Requirements for the driven pulley of a mower's alternator:

- The engine turns at 3,000 rpm with a pulley of 112 mm datum diameter. The alternator must turn at 6,000 rpm and takes 2.6 N·m.
- Belt: cogged V-belt, section Z, 10 × 6 mm.
- Alternator shaft: 17 mm diameter with a 5 × 5 × 12 mm key. It has a shoulder, which is the datum; the plain part ends 19 mm from it and an M12 thread follows, with washer and nut.
- The belt's mid-plane must lie 12 mm from the shoulder.
- With the alternator swung fully out to tension the belt, the deck's skirt leaves 33 mm of radius round the shaft.

The pulley works under the deck among damp grass and dust, and comes off for belt changes. The maker needs 100 a year.

Doubling the speed from a 112 mm pulley gives 56 mm datum diameter. The rim stands 2 mm above the datum line, so the outside is 60 mm.

The pulley is turned from C45 bar, with the keyway broached, and zinc plated against the damp. The groove follows ISO 4183 for section Z: 8.5 mm wide at the datum line and 9 mm deep. Its angle is 34°, because a belt's flanks close up when it bends round so small a wheel.

The rim is 16 mm wide. Centred on the belt, it would stop 4 mm short of the shoulder, so a hub 30 mm across fills that gap. The whole pulley is then 20 mm long against 19 mm of plain shaft, and the nut clamps the pulley and not the shaft's end.

The bore is 17.03 mm, which slides off by hand. Between keyway and groove floor 10 mm of steel remains.

The model, in build123d:

```python
"""Alternator pulley. z = 0 is the belt's mid-plane; the hub's end, at z = 12, bears on the shaft's shoulder."""

import math
from build123d import *

ENGINE_PULLEY, ALTERNATOR_PULLEY, PULLEY_W = 112, 56, 16
BELT_PITCH_H = 2
GROOVE_W, GROOVE_DEEP = 8.5, 9  # ISO 4183 groove Z: its width at the datum line, and its depth
GROOVE_ANGLE = {ENGINE_PULLEY: 38, ALTERNATOR_PULLEY: 34}  # ISO 4183: the belt's flanks close up as it bends
ALTERNATOR_HUB_D = 30
ALTERNATOR_HUB = 4
ALTERNATOR_SHAFT, ALTERNATOR_KEY = 17, 5
BORE_PLAY = 0.03


def rounded(corners):
    """A polygon from corners (x, y) or (x, y, radius)."""
    with BuildSketch() as outline:
        with BuildLine():
            Polyline(*[c[:2] for c in corners], close=True)
        make_face()
        for x, y, *radius in corners:
            if radius:
                fillet(outline.vertices().sort_by_distance((x, y, 0))[0], radius[0])
    return outline.sketch


def turned(profile):
    """A round piece from its half section, corners (radius, z) or (radius, z, fillet)."""
    with BuildPart() as piece:
        with BuildSketch(Plane.XZ):
            add(rounded(profile))
        revolve(axis=Axis.Z)
    return piece.part


def keyway(bore, width, depth):
    """The outline of a hub's keyway, along x."""
    with BuildSketch() as slot:
        Rectangle(bore / 2 + depth, width, align=(Align.MIN, Align.CENTER))
    return slot.sketch


def groove(pitch_d):
    """Corners of a V groove, from its lower lip to its upper one."""
    r, slope = pitch_d / 2 + BELT_PITCH_H, math.tan(math.radians(GROOVE_ANGLE[pitch_d] / 2))
    lip = GROOVE_W / 2 + BELT_PITCH_H * slope
    floor = lip - GROOVE_DEEP * slope
    return [(r, -lip), (r - GROOVE_DEEP, -floor), (r - GROOVE_DEEP, floor), (r, lip)]


pitch_d = ALTERNATOR_PULLEY
shaft = ALTERNATOR_SHAFT
key = ALTERNATOR_KEY
hub_d = ALTERNATOR_HUB_D
hub = ALTERNATOR_HUB

r, bore, half = pitch_d / 2 + BELT_PITCH_H, (shaft + BORE_PLAY) / 2, PULLEY_W / 2
top = half + hub
with BuildPart() as wheel:
    add(turned([(bore + 0.3, -half), (r - 0.5, -half), (r, -half + 0.5), *groove(pitch_d), (r, half - 0.5), (r - 0.5, half), (hub_d / 2, half), (hub_d / 2, top),
                (bore + 0.3, top), (bore, top - 0.3), (bore, -half + 0.3)]))
    extrude(keyway(shaft, key, key / 2), amount=top, both=True, mode=Mode.SUBTRACT)

result = wheel.part
```
